Frame of a small servo. Datum: z from the servo's base, x from the body's middle, all axes at y = 0.
- Motor: 17 mm can, 18 long, from below at x 8.05, front face z 22. Boss 6 x 0.9; locating hole 1.6 at 5.4 towards -x. Its 3.5 mm pinion reaches z 26.1.
- Pins, tops at z 39.6: 1.5 x 17 at x 0.4; 1.2 x 12 at x 8.2.
- 13 mm gear on the first pin, z 24.7 to 25.9, meshing with the pinion. Gear on the second pin bears at z 29.8; its hollow underside is 5.6 mm wide there.
- Output bearing, bore 6, x -10.2, from z 27.9; 17.2 mm wheel from z 28.6.
- Board 16.6 wide, narrowed to 13.4 from x -13 to its -x end, top z 4. Trimmer axis z 18.5, facing -x.
- Covers meet it at z 7.8 (41.3 x 20.7) and 29. The upper one also holds the pins' upper ends and the output's second bearing, from about z 38. Screws: 2 mm from below, 1.6 from above, at (±17.9, ±7.5); 1.6 also at (-0.2, ±7.5).
- 68 N between output and first pin at stall.
- 200,000 a year.

Every axis must keep its distance under 68 N, so one stiff part holds them all at their lower ends: PA6-GF30, injection moulded, with one slide for the 4.5 mm trimmer hole. The upper cover must hold the pins and the output shaft at the top, since a 2 mm socket alone can't keep a 17 mm pin upright under that load.

A 1.2 mm deck at z 23 separates motor and gears. Below it, four ribs grip the can 0.1 mm tight, a bore takes the boss, and a peg enters the locating hole.

The second pin stands almost over the motor shaft. I carry it on a bridge, 5.55 mm wide at its foot and tapered to stay inside the gear's hollow. A window in its side lets the 13 mm gear reach the pinion.

Each pin socket is about 2 mm deep and has three crush ribs, so the press doesn't split the wall. A hollow post, 5.96 mm at its top, carries the bearing's standing ring with a slip fit.

Corner columns take screws from both ends. The two middle columns are open towards the gears, since a closed wall would foul the 13 mm wheel. Two pointed guides reach down and hold the board in line.

The model, in CadQuery:

```python
"""Middle case."""

from math import radians, tan
import cadquery as cq

case_l = 41.3
case_w = 20.7
corner_r = 2.5
seam_low, seam_high, seam_gap = 7.8, 29, 0.1
wall, inside_r = 1.2, 0.4
side_draft = 0.6
cover_draft = 1
shut_draft = 3
skirt, lip_h, lip_w, lip_play = 0.8, 0.7, 0.8, 0.05  # rebates that locate the three case parts
top_inset = (seam_high - seam_low) * tan(radians(side_draft))
lead_in, bore_edge = 0.3, 0.15
slope_x = 12.4
trim_z, trim_hole_d = 18.5, 4.5
step_h = 1.7
screw_x, screw_y, mid_screw_x = 17.9, 7.5, -0.2
top_screw_l, case_screw_l = 18, 14
top_screw_d = 1.6
case_screw_d = 2
screw_play, pilot_share, thread_share, tip_room = 0.2, 0.85, 2.5, 0.7  # pilot and engaged length in diameters
top_seat_z, slope_seat_z, seat_floor = 38.8, 35.1, 0.8
top_column_r = 1.7
column_r = 2
channel_w, channel_y = 3.9, 6.9  # open columns that let the gears pass the middle screws
pilot_meet_z, mid_pilot_z = step_h + case_screw_l + tip_room, top_seat_z - top_screw_l - tip_room
mesh_1 = (0.3, 7.65, (9, 0.35, 3.48), (42, -0.35, 13))
mesh_2 = (0.3, 7.8, (11, 0.5, 4.14), (40, 0.03, 12.8))
mesh_4 = (0.6, 10.6, (8, 0.5, 6.44), (26, 0.25, 17.2))
out_x = -10.2
mid_x = out_x + mesh_4[1]
far_x, motor_x = mid_x + mesh_2[1], mid_x + mesh_1[1]
mid_pin_d = 1.5
mid_pin_l = 17
far_pin_d = 1.2
far_pin_l = 12
pin_top = 39.6
pin_press = 0.04
crush_rib_w, crush_rib_h = 0.35, 0.1
ring_slip = 0.04
rib_press = 0.1
pilot_press = 0.02
end_play, gear_gap = 0.2, 0.4
board_w = 16.6
board_t = 1
board_z = 3
board_top = board_z + board_t
guide_x = -14.2
guide_y = 6.8
ledge_gap = 0.3
trimmer_x = -15
trimmer_t = 4
trimmer_rib_y = 3
motor_d = 17
motor_l = 18
motor_z = board_top + motor_l
motor_boss_d = 6
motor_seat_h = 1
key_at = 5.4
key_w = 1
key_l = 1.4
key_h = 0.9
pocket_z, grip_z, pocket_room = 13.2, 15.2, 0.4
deck_z, thrust_d, thrust_h = motor_z + motor_seat_h, 3.6, 0.5
deck_top = deck_z + wall
bridge_d, bridge_flat, bridge_draft, bridge_top = 5.55, 1.7, 2.5, 29.8
bridge_bore, bridge_roof, window_r, window_x = 3.9, 26.4, 2.95, 0.5
post_bore, web_t, web_h, wheel_room = 3.8, 1, 1.5, 0.25
first_z = deck_top + thrust_h
first_l = 3.9
third_z = first_z + first_l
bearing_bore = 6
bearing_w = 3
low_bearing_z = 27.9
post_top, post_d = low_bearing_z + bearing_w - 0.1, 6.8
out_wheel_z = third_z
corners = [(sx * screw_x, sy * screw_y) for sx in (-1, 1) for sy in (-1, 1)]
mid_screws = [(mid_screw_x, sy * screw_y) for sy in (-1, 1)]
top_seats = [(x, y, slope_seat_z if x > slope_x else top_seat_z) for x, y in corners + mid_screws]


def level(z, x=0, y=0):
    return cq.Workplane("XY", origin=(x, y, z))


def drafted_block(places, length, width, z, to, angle):
    """Level rectangles at height z, extruded to another height, narrowing by angle on their way (widening, if negative)."""
    if angle < 0:
        # Drawn from the wide end
        wider = 2 * abs(to - z) * tan(radians(-angle))
        length, width, z, to, angle = length + wider, width + wider, to, z, -angle
    return level(z).pushPoints(places).rect(length, width).extrude(to - z, taper=angle)


def plan(inset, z):
    """The case's outline, set in from its widest."""
    outline = cq.Sketch().rect(case_l - 2 * inset, case_w - 2 * inset).vertices().fillet(max(corner_r - inset, 0.6))
    return level(z).placeSketch(outline)


def room_plan(inset, radius, edge_r, z):
    """The room inside the walls and the four corner columns."""
    x, y = case_l / 2 - inset, case_w / 2 - inset
    u, v = screw_x - radius, screw_y - radius
    points = [(x, -v), (x, v), (u, v), (u, y), (-u, y), (-u, v), (-x, v), (-x, -v), (-u, -v), (-u, -y), (u, -y), (u, -v)]
    outline = cq.Wire.makePolygon([cq.Vector(px, py, z) for px, py in points], close=True)
    outline = outline.fillet2D(edge_r, [p for p in outline.Vertices() if abs(p.X) > x - 0.01 or abs(p.Y) > y - 0.01])
    return outline.fillet2D(radius, [p for p in outline.Vertices() if abs(abs(p.X) - u) < 0.01 and abs(abs(p.Y) - v) < 0.01])


def drafted_room(inset, radius, z, to, angle):
    """The room from height z to another, narrowing by angle on its way."""
    draw_in = abs(to - z) * tan(radians(angle))
    start = room_plan(inset, radius, 2 * inside_r, z)
    end = room_plan(inset + draw_in, radius + draw_in, 2 * inside_r - draw_in, to)
    return cq.Workplane(obj=cq.Solid.makeLoft([start, end], True))


def channels():
    """The two columns at the middle screws, open toward the gears."""
    outer, slot_w = case_w / 2 - wall, top_screw_d + screw_play + 0.2
    columns = drafted_block([(mid_screw_x, sy * (channel_y + outer) / 2) for sy in (-1, 1)],
                            channel_w, outer - channel_y, rim, deck_top, -side_draft)
    slots = (level(rim).pushPoints([(mid_screw_x, sy * (screw_y - 1)) for sy in (-1, 1)])
             .slot2D(2 + slot_w, slot_w, 90).extrude(deck_top - rim, taper=side_draft))
    return columns.cut(slots)


def turned(points, x, y=0):
    """A half section of (radius, height) points, revolved about the upright axis at x, y."""
    return cq.Workplane("XZ", origin=(x, y, 0)).polyline(points).close().revolve(360, (0, 0, 0), (0, 1, 0))


def socket(d, mouth, floor, x):
    """A blind pin socket with its lead-in."""
    edge = lead_in if floor > mouth else -lead_in
    return turned([(0, mouth), (d / 2 + lead_in, mouth), (d / 2, mouth + edge), (d / 2, floor), (0, floor)], x)


def motor_room():
    """The room under the gear deck."""
    partition_x, grip_r = motor_x - motor_d / 2 - pocket_room - web_t / 2, (motor_d - rib_press) / 2
    room = drafted_room(wall, column_r, seam_low, deck_z, side_draft).faces(">Z").edges().fillet(inside_r)
    # Partition of the motor pocket, with the bosses of the middle screws and the middle pin
    room = room.cut(drafted_block([(partition_x, 0)], web_t, case_w, pocket_z, deck_z, -side_draft))
    room = room.cut(
        level(mid_pilot_z - seat_floor).pushPoints([(mid_screw_x, sy * (screw_y + 2)) for sy in (-1, 1)])
        .slot2D(4 + channel_w, channel_w, 90).extrude(deck_z - mid_pilot_z + seat_floor, taper=-1)
    )
    room = room.cut(level(motor_z, (partition_x + motor_x) / 2).rect(motor_x - partition_x, thrust_d).extrude(deck_z - motor_z))
    room = room.cut(level(motor_z, motor_x).circle(motor_boss_d / 2 + wall).extrude(deck_z - motor_z))
    # The peg that clocks the motor
    peg = level(motor_z, motor_x - key_at).slot2D(key_l, key_w, 90).extrude(-key_h, taper=shut_draft)
    room = room.cut(peg.faces("<Z").edges().chamfer(bore_edge))
    # Four ribs grip the motor; their lower ends lead it in
    ribs = drafted_block([(motor_x, 0)], web_t, case_w, grip_z - 1, deck_z, -side_draft).union(
        drafted_block([((partition_x + case_l / 2) / 2, 0)], case_l / 2 - partition_x, web_t, grip_z - 1, deck_z, -side_draft)
    )
    grip = turned([(0, grip_z - 1), (grip_r + pocket_room, grip_z - 1), (grip_r, grip_z), (grip_r, deck_z), (0, deck_z)], motor_x)
    room = room.cut(ribs.cut(grip))
    # Two ribs back the trimmer against the screwdriver
    room = room.cut(drafted_block([(trimmer_x + trimmer_t + end_play + 1, sy * trimmer_rib_y) for sy in (-1, 1)],
                                  2, web_t, trim_z, deck_z, -side_draft))
    return room.union(plan(skirt, seam_low).extrude(lip_h, taper=cover_draft))


def window():
    """The opening through which the first gear reaches the motor pinion."""
    side = drafted_block([(motor_x - window_x - 2 * window_r, 0)], 4 * window_r, 4 * window_r, deck_z, bridge_roof, shut_draft)
    return level(deck_z, motor_x).circle(window_r).extrude(bridge_roof - deck_z, taper=shut_draft).intersect(side)


def trim_hole(length):
    """The screwdriver's hole in the end wall, from the inside outward."""
    return cq.Solid.makeCone(trim_hole_d / 2 - 0.03, trim_hole_d / 2 - 0.03 + length * tan(radians(1)), length,
                             cq.Vector(wall + top_inset - case_l / 2, 0, trim_z), cq.Vector(-1, 0, 0))


def pilot_hole(x, y, d, mouth, start, floor):
    """A drafted hole that clears a screw of diameter d from its mouth to start, and takes its thread from there to the floor."""
    clear_r, pilot_r, taper = (d + screw_play) / 2, pilot_share * d / 2, tan(radians(side_draft))
    mouth_r, start_r = clear_r + abs(start - mouth) * taper / 2, pilot_r + thread_share * d * taper / 2
    return turned([(0, mouth), (mouth_r, mouth), (2 * clear_r - mouth_r, start), (start_r, start),
                   (start_r - abs(floor - start) * taper, floor), (0, floor)], x, y)


shoulder, rim = seam_high - seam_gap, seam_high + lip_h
case = plan(0, seam_low).extrude(shoulder - seam_low, taper=side_draft)
lip = plan(top_inset + skirt + lip_play, shoulder).extrude(rim - shoulder, taper=cover_draft)
case = case.union(lip.faces(">Z").edges().chamfer(0.2))
case = case.cut(cq.Workplane(obj=trim_hole(2)))

# Well above the gear deck
case = case.cut(drafted_room(top_inset + skirt + lip_w + lip_play, top_column_r, rim, deck_top, cover_draft))
case = case.union(channels())
case = case.cut(level(out_wheel_z - gear_gap, out_x).circle(mesh_4[3][2] / 2 + wheel_room).extrude(rim - out_wheel_z + gear_gap))
case = case.cut(motor_room())

# Hollow post for the lower bearing, with its webs
web_l = case_l / 2 + out_x - wall
case = case.union(drafted_block([(out_x, 0)], web_t, case_w - 2 * wall, deck_top, deck_top + web_h, cover_draft))
case = case.union(drafted_block([(out_x - web_l / 2, 0)], web_l, web_t, deck_top, deck_top + web_h, cover_draft))
seat_r = (bearing_bore - ring_slip) / 2
case = case.union(turned([(0, deck_top), (post_d / 2 + 0.06, deck_top), (post_d / 2, low_bearing_z), (seat_r, low_bearing_z),
                          (seat_r, post_top - lead_in), (seat_r - lead_in, post_top), (0, post_top)], out_x))
case = case.cut(turned([(0, deck_z), (post_bore / 2 + 0.15, deck_z), (post_bore / 2, post_top), (0, post_top)], out_x))

# Bridge over the motor pinion, thrust pad and pin sockets
bridge = level(deck_top, far_x).circle(bridge_d / 2).extrude(bridge_top - deck_top, taper=bridge_draft)
case = case.union(bridge.intersect(
    drafted_block([(far_x - bridge_flat + bridge_d, 0)], 2 * bridge_d, 2 * bridge_d, deck_top, bridge_top, bridge_draft)
))
pilot_r = (motor_boss_d - pilot_press) / 2
case = case.cut(turned([(0, motor_z), (pilot_r + lead_in, motor_z), (pilot_r, motor_z + lead_in), (pilot_r, deck_z), (bridge_bore / 2 + 0.05, deck_z),
                        (bridge_bore / 2, bridge_roof), (0, bridge_roof)], motor_x))
case = case.cut(window())
case = case.union(level(deck_top, mid_x).circle(thrust_d / 2).extrude(thrust_h))

# Each socket is fluted, so that its pin crushes three ribs and does not split the wall
for x, d, mouth, floor in ((mid_x, mid_pin_d, first_z, pin_top - mid_pin_l), (far_x, far_pin_d, bridge_top, pin_top - far_pin_l)):
    case = case.cut(socket(d - pin_press, mouth, floor, x))
    crush_ribs = level(floor, x).polarArray(d / 2, 0, 360, 3).rect(d / 2, crush_rib_w).extrude(mouth - floor)
    case = case.cut(level(floor, x).circle(d / 2 + crush_rib_h).extrude(mouth - floor).cut(crush_ribs))

# Two guides, pointed at their ends, reach down past the board's edges and hold it in line with the case
for outer, to in ((case_w / 2 - skirt - 0.2, deck_z), (board_w / 2, board_z - ledge_gap)):
    guide = drafted_block([(guide_x, (guide_y + outer) / 2)], web_t, outer - guide_y, seam_low + lip_h, to,
                          -side_draft if to == deck_z else side_draft)
    if to != deck_z:
        guide = guide.edges(cq.selectors.NearestToPointSelector((guide_x, guide_y, to))).chamfer(2 * lead_in)
    case = case.union(guide).union(guide.mirror("XZ"))

# Stepped pilot holes: case screws from below, top screws from above
for x, y in corners:
    case = case.cut(pilot_hole(x, y, case_screw_d, seam_low, step_h + case_screw_l - thread_share * case_screw_d, pilot_meet_z))
for x, y, seat in top_seats:
    mouth, floor = (deck_top, mid_pilot_z) if x == mid_screw_x else (rim, pilot_meet_z)
    case = case.cut(pilot_hole(x, y, top_screw_d, mouth, min(seat - top_screw_l + thread_share * top_screw_d, mouth - 0.2), floor))

result = case
```
